The autopilot of our quadcopter sits above the battery and needs a platform; 4,000 a year.

With the craft's centre as datum, four standoffs with M3 threads, 5.5 mm across flats, stand at (±22.5, ±26) mm. The battery and its strap pass between them and end 2.8 mm below the standoffs' tops, so nothing may hang down further than that.

On top comes the autopilot's case, 70 mm long in X and 45 mm wide, under 60 g. It rests on four foam blocks, 12 mm square and 3 mm thick, at (±19, ±12) mm. Its own screws enter from below at (±29.5, ±17) mm, with 4.2 mm heads, and a screwdriver should reach them with the case in place. The platform's fixing screws have 5.7 mm heads and must be reachable too. Every gram counts.

A flat plate does this job, so it is laser-cut from 1.5 mm 6061-T6 sheet with no bends and nothing below its lower face.

The size follows from access. At 53 mm long it ends 26.5 mm from the centre. The case's screw heads begin at 27.4 mm, so a driver reaches them from below once the deck is lifted off its standoffs. At 60 mm wide it carries the standoff holes outside the case: the fixing screws' heads start 23.1 mm out, while the case ends at 22.5 mm.

Four 3.2 mm holes match the standoffs, with 2.4 mm of metal to each edge.

A 22 x 34 mm window takes out the middle and saves 22 × 34 × 1.5 × 0.0027 = 3 g. It stops 2 mm short of the foam blocks, so each has full support. Outer and inner corners have 4 mm radii.

The part in FreeCAD (millimetres):

```python
"""Deck."""

import FreeCAD as App
import Part
from FreeCAD import Vector

PLATE_T = 1.5
STACK_GRID = (45, 52)  # of the standoffs: the battery slides between them, and the deck's screws lie beside the autopilot
M3_CLEAR = 3.2
DECK_L, DECK_W, DECK_R, DECK_WINDOW = 53, 60, 4, (22, 34)  # the case's screws lie beyond its ends


def rounded_plate(length, width, radius):
    plate = Part.makeBox(length, width, PLATE_T, Vector(-length / 2, -width / 2, 0))
    corners = [e for e in plate.Edges if abs(e.CenterOfMass.z - PLATE_T / 2) < 1e-6]
    return plate.makeFillet(radius, corners)


deck = rounded_plate(DECK_L, DECK_W, DECK_R)
cutters = [rounded_plate(*DECK_WINDOW, DECK_R)]
for x in (-STACK_GRID[0] / 2, STACK_GRID[0] / 2):
    for y in (-STACK_GRID[1] / 2, STACK_GRID[1] / 2):
        cutters.append(Part.makeCylinder(M3_CLEAR / 2, PLATE_T, Vector(x, y, 0)))
deck = deck.cut(cutters)

result = deck
Part.show(result)
```
